One wheel is missing from a toy's gear train: the idler that reverses the upper rotor. It turns on a fixed steel pin, 1.0 in diameter, at up to 9,800 rpm with a touch of grease.

Heights are from the ball's centre, z up. The driving pinion has 8 teeth, module 0.3, 20°, shifted +0.5, in PA6. It stands 4.2 from the pin and spans z -4.3 to -0.5. The driven wheel has 64 teeth, shifted -0.5, also PA6, 12.4 from the pin, with teeth from -6.2 to -4.8. Another 64-tooth wheel on the same axis, 9.8 in tip radius, has teeth from -2.3 to -0.9 and must not be touched. Fixed bosses end at z -2.6 above and -6.6 below.

If a rotor is caught, the teeth see 1.3 N. 500,000 a year.

The two centre distances fix the tooth count. With 19 teeth the standard centres are 4.05 and 12.45, and a shift of +0.1 on this wheel brings both to within 0.1 of what is asked. I take 0.08 of backlash off its teeth.

Both mates are PA6, so this wheel is acetal, which runs better against nylon than nylon does. Injection moulding gives the finished teeth.

The wheel is one plain toothed cylinder, 3.8 long, from z -6.5 to -2.7. That overlaps the pinion by 1.6 and the driven wheel fully, and stays 0.4 below the wheel it must miss. It leaves 0.1 of end play at each boss. The bore is 1.08 on the 1.0 pin and runs the full length, which keeps the wheel from tilting, since its two meshes lie at different heights. A lead-in at one end helps it onto the pin.

The part in CadQuery (millimetres):

```python
"""Idler. Its lower face lies on z = 0, which is z -6.5 from the ball's centre; the lead-in is at the upper end."""

import math
import cadquery as cq

LEAD_IN = 0.15
MODULE, PRESSURE_ANGLE, BACKLASH, DEDENDUM = 0.3, 20, 0.08, 1.5
IDLER_TEETH = 19
IDLER_SHIFT = 0.1
IDLER_TIP_R = 3.2
PINION_L = 3.8
IDLER_PIN_D = 1
IDLER_PLAY = 0.08


def polar(radius, angle):
    return radius * math.cos(math.radians(angle)), radius * math.sin(math.radians(angle))


def turned(points):
    """A profile of (radius, height) revolved about Z."""
    return cq.Workplane("XZ").polyline(points).close().revolve(360, (0, 0), (0, 1))


def seat_bore(d, mouth, end):
    """A round seat along Z from its mouth to its end, with a lead-in."""
    r, way = d / 2, math.copysign(1, end - mouth)
    return turned([(0, mouth), (r + LEAD_IN, mouth), (r, mouth + way * 2 * LEAD_IN), (r, end), (0, end)])


def gear_outline(teeth, shift, tip_r, backlash=BACKLASH):
    """Involute teeth, one of them on +X."""
    alpha, pitch_r = math.radians(PRESSURE_ANGLE), MODULE * teeth / 2
    base_r, root_r = pitch_r * math.cos(alpha), pitch_r - MODULE * (DEDENDUM - shift)
    at_base = (MODULE * (math.pi / 2 + 2 * shift * math.tan(alpha)) - backlash) / (2 * pitch_r) + math.tan(alpha) - alpha
    start = max(base_r, root_r)
    radii = [start + (tip_r - start) * k / 3 for k in range(4)]
    flank = [(r, math.degrees(at_base - math.tan(math.acos(base_r / r)) + math.acos(base_r / r))) for r in radii]
    foot, pitch = flank[0][1], 360 / teeth
    outline = cq.Workplane("XY").moveTo(*polar(root_r, -foot))
    for middle in (k * pitch for k in range(teeth)):
        rising = [polar(r, middle - half) for r, half in flank]
        falling = [polar(r, middle + half) for r, half in reversed(flank)]
        if start > root_r:
            outline = outline.lineTo(*rising[0])
        outline = (
            outline.spline(rising[1:], includeCurrent=True)
            .threePointArc(polar(tip_r, middle), falling[0])
            .spline(falling[1:], includeCurrent=True)
        )
        if start > root_r:
            outline = outline.lineTo(*polar(root_r, middle + foot))
        outline = outline.threePointArc(polar(root_r, middle + pitch / 2), polar(root_r, middle + pitch - foot))
    return outline.close()


result = (
    gear_outline(IDLER_TEETH, IDLER_SHIFT, IDLER_TIP_R)
    .extrude(PINION_L)
    .cut(seat_bore(IDLER_PIN_D + IDLER_PLAY, PINION_L, 0))
)
```
